The dust bin of a robot vacuum cleaner slides in from behind, and should click home and come out at the press of a finger. The latch runs up and down in a shaft at the bin's rear, 23.7 mm wide and 10.4 deep front to back. Heights are from the shaft's floor, depths from its rear wall. A plate closes the shaft at 12.7 to 14.9 mm, with a window 14.6 mm wide, from 0.6 to 5.3 mm deep. Ribs of the body hang down behind the window to 15.4 mm; their front faces are at 0.55 mm. A finger reaches in through a notch 18.4 mm wide in the rear wall. A spring, Ø6 x 14 free, stands on a Ø4.6 peg in the middle of the floor, 3 mm high. The latch holds about 12 N: a seal's push, and the full bin when the machine is stood on its tail. 50,000 a year, in dust.

It slides dry and in dust, so I mould it in acetal, which needs no grease. The body is 23.4 x 10.1 mm, 0.15 mm clear on each side, and 9.2 mm high, which keeps it from tilting and jamming when pressed off centre. It is hollow below, with walls near 1.6 mm, and a short ring inside centres the spring.

The spring lifts it against the plate, and 3.5 mm of travel is left below. A barb, 14 mm wide, passes the window and stands 2.5 mm above the ribs' feet. Pressed right down it clears them by 1 mm.

The barb's rear face is almost upright, so a pull on the bin can't push it down. 12 N on its 14 x 4.4 mm root is only 0.2 MPa in shear. Its front slopes, and the body's edge presses the latch down as the bin goes in. A ledge, 17.6 mm wide and 2 mm thick, reaches out through the notch for the finger.

The model, in build123d:

```python
"""Bin latch. Slides in its shaft; the barb stands in front of the body's ribs, and a finger presses the ledge.

z is up and y forward. The shaft's floor is at z = 51.1, and its rear wall at y = -156.55.
"""

import math
from build123d import *

WALL = 2
DRAFT, TALL_DRAFT = 1, 0.6  # degrees; walls up to 3 high have none
HEIGHT = 76
BIN_TOP = 66
BIN_WALL = 2.2
SEAM = 49.5
LID_Z = BIN_TOP - BIN_WALL
LATCH_W = 23.4
LATCH_Y = (-156.4, -146.3)
LATCH_TRAVEL = 3.5
LATCH_FLOOR = SEAM + 1.6
LATCH_Z, SPRING_PEG = LATCH_FLOOR + LATCH_TRAVEL, (4.6, 3)
BARB_W = 14
BARB_Y = (LATCH_Y[0] + 0.6, LATCH_Y[0] + 5)


def circles(d, *places):
    with BuildSketch() as sketch:
        with Locations(*places or [(0, 0)]):
            Circle(d / 2)
    return sketch.sketch


def ring(outside, inside, *places):
    return circles(outside, *places) - circles(inside, *places)


def outline(points, r=0):
    if sum(a[0] * b[1] - a[1] * b[0] for a, b in zip(points, [*points[1:], points[0]])) < 0:
        points = points[::-1]
    with BuildSketch() as sketch:
        Polygon(*points, align=None)
        if r:
            fillet(sketch.vertices(), r)
    return sketch.sketch


def span(x0, x1, y0, y1, r=0):
    return outline([(x0, y0), (x1, y0), (x1, y1), (x0, y1)], r)


def plate(w, h, *places, r=0):
    with BuildSketch() as sketch:
        with Locations(*places or [(0, 0)]):
            add(span(-w / 2, w / 2, -h / 2, h / 2, r))
    return sketch.sketch


ALONG_X = Plane.YZ


def prism(sketch, start, end, draft=DRAFT, on=Plane.XY):
    """The sketch at start, extruded to end; it narrows on the way by its draft."""
    way, solids = Vector(0, 0, math.copysign(1, end - start)), []
    for face in sketch.faces():
        solid = Solid.extrude(face.moved(Pos(0, 0, start)), (0, 0, end - start))
        if draft and abs(end - start) > 3.001:
            solid = solid.draft([f for f in solid.faces() if abs(f.normal_at().Z) < 0.5], Plane((0, 0, start), z_dir=way), draft)
        solids.append(solid.moved(on.location))
    return Part(solids)


def boss(sketch, start, end, draft=DRAFT, on=Plane.XY):
    add(prism(sketch, start, end, draft, on))


def pocket(sketch, start, end, draft=DRAFT, on=Plane.XY):
    add(prism(sketch, start, end, draft, on), mode=Mode.SUBTRACT)


LATCH_SPRING_AT = (0, sum(LATCH_Y) / 2)

(back, front), (face, heel), shoulder = LATCH_Y, BARB_Y, LID_Z
with BuildPart() as latch:
    boss(span(-LATCH_W / 2, LATCH_W / 2, back, front, 1), LATCH_Z, shoulder, TALL_DRAFT)
    boss(span(-8.8, 8.8, back - 2.6, back + 1.2, 1), LATCH_Z, LATCH_Z + WALL)
    pocket(span(-LATCH_W / 2 + 1.6, LATCH_W / 2 - 1.6, back + 1.5, front - 1.5), LATCH_Z, shoulder - 1.6, TALL_DRAFT)
    boss(ring(SPRING_PEG[0], SPRING_PEG[0] - 2.4, LATCH_SPRING_AT), shoulder - 1.6, shoulder - 1.6 - SPRING_PEG[1])
    barb = outline([(face, shoulder - 1), (heel, shoulder - 1), (heel - 0.05, shoulder + 1.6), (face + 0.8, shoulder + 5.2), (face + 0.1, shoulder + 5.2)])
    add(prism(barb, -8, 8, 0, ALONG_X) & prism(plate(BARB_W, 40, (0, back)), shoulder - 1, HEIGHT, TALL_DRAFT))

result = latch.part
```
